Inside each side wall of a tracked robot, one part must hold the two upper track rollers and let them move together to tension the track; 120 a year.

The rollers' M8 screws come through the 3 mm wall from outside, 148 mm apart, and reach 12 mm past its inner face. They run in upright slots 8.5 mm wide, with 60 mm of travel, 68.5 mm long overall. Nobody can reach inside to hold a nut. An M6 jack screw hangs from a lug above, midway between the slots, 6 mm from the wall, and sets the height. Each roller presses down with up to 270 N.

Mud and water must not enter through the slots at any setting. Heights from the slots' middle: a doubler ends at -105, and the lug is at +55, 30 mm wide. A shelf edge leaves 14 mm of depth from the wall. A spare 5.5 mm hole in the wall, at +63 and 6 mm from one slot's centre line toward the other slot, is plugged flush.

One bar serves as the nut for both roller screws, as the slide and as the slots' cover. It is cut from 12 mm 6061, which fits the 14 mm depth and gives each M8 thread one and a half diameters.

Sealing sets the shape. Each slot reaches 34.25 mm from its middle and the bar moves 30 mm either way, so a seal must enclose 64.25 mm up and down. An oval groove for a 2.5 mm O-ring encloses 66.3 mm. That makes each upright 146 mm high and 26 wide. At the lowest setting it ends 2 mm above the doubler, whose top edge must stay unwelded below the uprights: a 3 mm bead there would stop the bar 1 mm short. In the upper settings one seal crosses the plugged hole, so the plug must stay flush.

Between the slots only a tie is needed, 20 mm high, which also clears the lug at the top setting. An M6 thread runs down through its middle for the jack screw.

The outline is laser cut; the 1.9 mm deep grooves are milled and the holes tapped. Tightening the roller screws clamps the bar to the wall and presses the seals. The M8 threads run right through the bar inside the seals, so the screws take threadlocker to keep water from creeping along them. Each tensioning breaks it, so the bar is first lowered until the track is slack, and the screws are taken out one at a time, cleaned, coated afresh and put back. Then the bar is raised, and the screws are tightened before the threadlocker sets.

The part in build123d (millimetres):

```python
"""Tension bar. The nut of both carrier (upper track roller) screws, which are worked from outside. It hangs on its jack screw, and seals their slots wherever it stands.

The origin is the bar's own middle, on its face toward the hull's inside; y points up, and the face at z = 12 lies on the wall.
CARRIER_LOW and CARRIER_HIGH are the screws' heights above the track wheels' axles; the slots' middle is at 95.
"""

from build123d import *

CARRIERS_X = (-74, 74)
CARRIER_LOW = 65
CARRIER_HIGH = 125
CARRIER_TRAVEL = CARRIER_HIGH - CARRIER_LOW
TENSION_T, TENSION_W, TENSION_H, TENSION_TIE = 12, 26, 146, 20
SLOT_SEAL_W = 16
SLOT_SEAL_GROOVE = (3.4, 1.9)
JACK_SCREW = 6

wide, deep = SLOT_SEAL_GROOVE
with BuildPart() as bar:
    with BuildSketch() as flat:
        Rectangle(CARRIERS_X[1] - CARRIERS_X[0], TENSION_TIE)
        with Locations(*[(x, 0) for x in CARRIERS_X]):
            Rectangle(TENSION_W, TENSION_H)
        fillet(flat.vertices(), 6)
    extrude(amount=TENSION_T)
    with Locations(*[(x, 0) for x in CARRIERS_X]):
        Hole(8 / 2)
    with Locations(Plane((0, TENSION_TIE / 2, TENSION_T / 2), z_dir=(0, 1, 0))):
        Hole(JACK_SCREW / 2, TENSION_TIE)
    with BuildSketch(Plane.XY.offset(TENSION_T)):
        with Locations(*[(x, 0) for x in CARRIERS_X]):
            SlotCenterToCenter(2 * CARRIER_TRAVEL, SLOT_SEAL_W + wide, rotation=90)
            SlotCenterToCenter(2 * CARRIER_TRAVEL, SLOT_SEAL_W - wide, rotation=90, mode=Mode.SUBTRACT)
    extrude(amount=-deep, mode=Mode.SUBTRACT)

result = bar.part
```
